This arm carries one rear motor of a 5-inch FPV quadcopter, 33 g with up to 16 N of lift, and must be cheap enough to sell as a spare; 3,000 are needed a year, and one shape must serve both sides. With x outboard from the craft's centreline and y aft from its middle, the motor sits at (88.5, 93.7) on four M3 screws on a 16 mm circle round a 5 mm shaft end, and a soft bumper hooks into both flanks there, 6.8 mm off the arm's axis. The inner end is clamped between two flat plates, whose edge lies 98 mm from the motor, by M3 screws at (16, 12.5) and (13, 24.7); in a crash it must bear on a centre bar at x 3, on that bar's 5 mm tenon, which reaches x 9.5 at y 17, and on the front arm at y 4.6, before the screws are loaded.

Lift sets the section, and price the material: phenolic laminate, routed from 6 mm sheet. A flat piece with plain holes can be turned over for the other side.

The waist is 8.7 mm wide, and the arm widens inward as the moment grows. At 80 mm from the motor it is 10.6 mm wide, so stress is 16 × 80 / (10.6 × 6² / 6) = 20 MPa, about a fifth of the sheet's strength. The tip rises some 3 mm at full lift, which carbon would cut to a sixth at a much higher price.

The root's faces stand 0.05 mm off the bar and its tenon. Its 3.2 mm holes leave the screws 0.1 mm all round, so the faces meet first. The mortise's corners are rounded for the cutter.

The motor pad is 17.4 mm wide with a notch in each flank for the bumper. A triangular window in the tip saves a little mass.

CAD program (CadQuery, mm):

```python
"""Rear arm. The origin lies at the motor's centre, on the arm's underside; x runs outward along the arm."""

import math
import cadquery as cq

ARM_T = 6
M3_CLEAR = 3.2
MID_POST = (13, 24.7)
REAR_NUT = (16, 12.5)
REAR_MOTOR, REAR_SWEEP = (88.5, 93.7), 47.1
MOTOR_CIRCLE, MOTOR_HOLE, SHAFT_HOLE = 16, 3.1, 6  # 16 x 16 motor mount, M3
MOTOR_PAD = [(-7.5, 8.7, 2), (-3.6, 8.7, 1.5), (-1.6, 6.8, 1.6), (1.6, 6.8, 1.6), (3.6, 8.7, 1.5), (9, 8.7, 3), (14.3, 6, 3), (18.3, 2, 1.5)]
TIP_WINDOW = [(9.6, -3.6, 0.8), (15.4, 0, 0.8), (9.6, 3.6, 0.8)]  # corners rounded for the cutter
REAR_SHANK = ([(-12, 5.7, 10), (-52, 3.1, 490)], [(-52, -3.1, 440), (-12, -5.9, 10)])
WAIST_X, SEAM_Y, ROOT_GAP = 20.3, 4.6, 0.05  # the gap is less than the screws' play, so a blow goes into the keystone and the next root
ROOT_END = 29  # the roots reach this far fore and aft
REAR_FLARE = [(19.4, ROOT_END, 3)], [(WAIST_X, SEAM_Y + ROOT_GAP / 2), (WAIST_X, 6.6, 2), (33, 25.5, 80)]
KEY_HALF = 3
TENON_X = 9.5
TENON_Y = 17
TENON_HALF = 2.5


def outline(corners):
    """A closed wire through corners (a, b) or (a, b, radius), with an arc wherever a radius is given."""
    points = [cq.Vector(*c[:2]) for c in corners]
    ends = []
    for before, at, after, corner in zip(points[-1:] + points, points, points[1:] + points[:1], corners):
        if len(corner) == 2:
            ends.append((at, None, at))
            continue
        back, on = (before - at).normalized(), (after - at).normalized()
        half, r = back.getAngle(on) / 2, corner[2]
        reach = r / math.tan(half)
        ends.append((at + back * reach, at + (back + on).normalized() * (r / math.sin(half) - r), at + on * reach))
    wire = cq.Workplane("XY").moveTo(ends[-1][2].x, ends[-1][2].y)
    for start, middle, end in ends:
        wire = wire.lineTo(start.x, start.y)
        if middle is not None:
            wire = wire.threePointArc((middle.x, middle.y), (end.x, end.y))
    return wire.close()


def both_edges(half):
    """Corners of an outline that is symmetric about y = 0."""
    return half + [(c[0], -c[1], *c[2:]) for c in half[::-1]]


def on_arm(corners, motor, heading):
    """Corners given in the frame, as seen from an arm's motor centre."""
    cos, sin = math.cos(math.radians(heading)), math.sin(math.radians(heading))
    seen = []
    for x, y, *radius in corners:
        dx, dy = x - motor[0], y - motor[1]
        seen.append((dx * cos + dy * sin, dy * cos - dx * sin, *radius))
    return seen


def root_end(way):
    """The inner end of a root, from the seam outward, with a mortise for the keystone."""
    x, mortise = KEY_HALF + ROOT_GAP, TENON_HALF + ROOT_GAP
    corners = [(x, TENON_Y - mortise, 1.7), (TENON_X + ROOT_GAP, TENON_Y - mortise, 1.6), (TENON_X + ROOT_GAP, TENON_Y + mortise, 1.6), (x, TENON_Y + mortise, 1.7), (x, ROOT_END, 2)]
    return [(x, SEAM_Y + way * ROOT_GAP / 2, 1)] + [(a, way * b, r) for a, b, r in corners]


def arm(motor, heading, shank, root, screws):
    return (
        outline(both_edges(MOTOR_PAD)[::-1] + shank[0] + on_arm(root, motor, heading) + shank[1])
        .pushPoints([(0, 0)])
        .circle(SHAFT_HOLE / 2)
        .polarArray(MOTOR_CIRCLE / 2, 45, 360, 4)
        .circle(MOTOR_HOLE / 2)
        .pushPoints(on_arm(screws, motor, heading))
        .circle(M3_CLEAR / 2)
        .extrude(ARM_T)
        .cut(outline(TIP_WINDOW).extrude(ARM_T))
    )


root = REAR_FLARE[0] + root_end(1)[::-1] + REAR_FLARE[1]

result = arm(REAR_MOTOR, REAR_SWEEP, REAR_SHANK, root, [REAR_NUT, MID_POST])
```
